Robot arm links meet at round seams, which this part covers and seals. The same part must fit a turning seam and a fixed one. Distances run along the axis from the mouth of the socket.

- Socket side: a seat 87.6 mm across, from −9 to 0, which ends at a step. Eight screw heads lie just under this surface, in pockets 10.8 mm wide that run from the mouth to the step, and must be reachable for service.
- Turning seam: a gap of 0.3 mm, then a smooth acetal track 88.0 mm across, from 0.3 to 2.1, which ends at a step 90.6 mm across. (The acetal ring is moulded with 87.0 and 89.6 mm, and grows by 1.0 mm as it is stretched onto its link.) It turns up to 360° either way at up to 180°/s.
- Fixed seam: a metal seat 87.6 mm across from 0 to 2.0, then a step to 90 mm.
- Dust, splashes, oily hands; IP54.
- Low drag, since the arm feels contact through its motors.
- Three per arm, 6,000 a year.

It has to grip the socket, slide lightly on the track, and come off to uncover the screws. A plain elastic ring does all three, and NBR stands oil.

It is moulded with a bore of 85.76 mm. On the 87.6 mm seat it is stretched 2.1% and holds by its own tension. On an 88.0 mm track the stretch is 2.6%, and the band bears hardest where it should slide lightly, because that track stands 0.2 mm above the seat. The acetal ring's designer is therefore asked to bring the track level with the seat, 87.6 mm in place, by moulding it at 86.6 mm instead of 87.0. The free edge then closes on the track with the same 2.1% as on the seat. Smaller is no better: at 87.0 mm in place, the free edge would be held out by the seat and hang 0.3 mm clear.

The width is 13 mm: 11 on the socket and 2 across the seam. That fills the fixed seat from step to step, and stays 0.1 mm off the turning step. A band of 11 mm does not seal at the screws: it ends at −9 with their pockets, and stretching narrows it by 0.1 mm, which can open a slit into each pocket. The sockets' designer is therefore asked to run the seat on to −11, 2 mm past the pockets, which still end at −9. The band is drawn for this longer seat and does not fit one that ends at −9.

It is 2.2 mm thick. In place it stands about 1 mm proud of the 90 mm links, enough for fingers to roll it off. The section is a plain rectangle, so either edge can face the seam.

CAD program (FreeCAD, mm):

```python
"""Large band."""

import FreeCAD as App
import Part
from FreeCAD import Vector

SEAM_GAP = 0.3
BAND_STRETCH = 0.021
BAND_PAST = 2  # how far the socket's seat and the band run on past the screws' pockets

r = 45  # outside radius
socket = 9  # depth of the seam's socket
lap = 1.7  # how far the band reaches over the seam
band_t = 1.2
rebate_r = r - band_t

inner, top = round(rebate_r * (1 - BAND_STRETCH), 2), SEAM_GAP + lap  # as moulded; stretched on, it stands prouder
low = -socket - BAND_PAST

band = Part.makeCylinder(r + 0.1, top - low, Vector(0, 0, low))
band = band.cut(Part.makeCylinder(inner, top - low, Vector(0, 0, low)))

result = band
Part.show(result)
```
